A vacuum capacitor in an RF unit is live at its mounting flange, up to 3.8 kV peak. It has to be carried by an earthed bracket, and this part stands between them.

The capacitor's axis is the datum. Its flange is 42 mm square with four M4 threads on a 32 mm square. A nose 20 mm across sticks out of the flange and must pass through. A 1 mm copper strap lies between flange and this part and reaches 22 mm above the axis; the same four screws clamp it, and that joint must stay tight when warm, since it carries 32 A.

The bracket touches the opposite face. It has two M4 threads 44 mm above the axis, 36 mm apart, and its lower edge is 36.5 mm above the axis.

The capacitor weighs 0.66 kg, with its centre of mass about 50 mm from this part, and is turned with 0.2 N m. The flange may reach 125 °C. We make 400 units a year.

Plastic creeps under a screw, and here a slack screw means a burnt RF joint. So I bore all six screw holes to 7 mm for pressed-in brass sleeves, as long as the plate is thick. The sleeves carry the preload, and the joint is clamped metal to metal.

The plate is polyetherimide, which insulates well and stays strong enough far above 125 °C. It is milled from 8 mm plate, a flat outline with 3 mm corners, 52 mm wide and 78 mm high. A 20.4 mm hole clears the capacitor's nose.

The height comes from the voltage. Live and earthed sleeves are 21 mm apart, face to face. On the bracket's side, 16 mm of surface remains between a 9 mm washer on the capacitor's screws and the bracket's edge.

Strength is no concern: 6.5 N at 50 mm bends the plate with 325 N mm, and across the upper pair of holes that gives 0.8 MPa.

The model, in CadQuery:

```python
"""Tune mount."""

import cadquery as cq

PLAY = 0.2
CORNER_R = 3
AXIS_Z = 53
CAP_HOLES = 32
NOSE_D = 20
MOUNT_T, MOUNT_W, MOUNT_TOP, MOUNT_Z, MOUNT_HOLES, SLEEVE_D = 8, 52, 105, 97, 36, 7


def corners(a, b=None, at=(0, 0)):
    return [(at[0] + i * a / 2, at[1] + j * (b or a) / 2) for j in (1, -1) for i in (-1, 1)]


MOUNT_BOLTS = corners(CAP_HOLES) + [(i * MOUNT_HOLES / 2, MOUNT_Z - AXIS_Z) for i in (-1, 1)]

result = (
    cq.Workplane("XY", origin=(0, -MOUNT_W / 2, 0))
    .box(MOUNT_W, MOUNT_W / 2 + MOUNT_TOP - AXIS_Z, MOUNT_T, centered=(True, False, False))
    .translate((0, 0, -MOUNT_T))
    .edges("|Z")
    .fillet(CORNER_R)
    .cut(cq.Workplane("XY").circle(NOSE_D / 2 + PLAY).extrude(-MOUNT_T))
    .cut(cq.Workplane("XY").pushPoints(MOUNT_BOLTS).circle(SLEEVE_D / 2).extrude(-MOUNT_T))
)
```
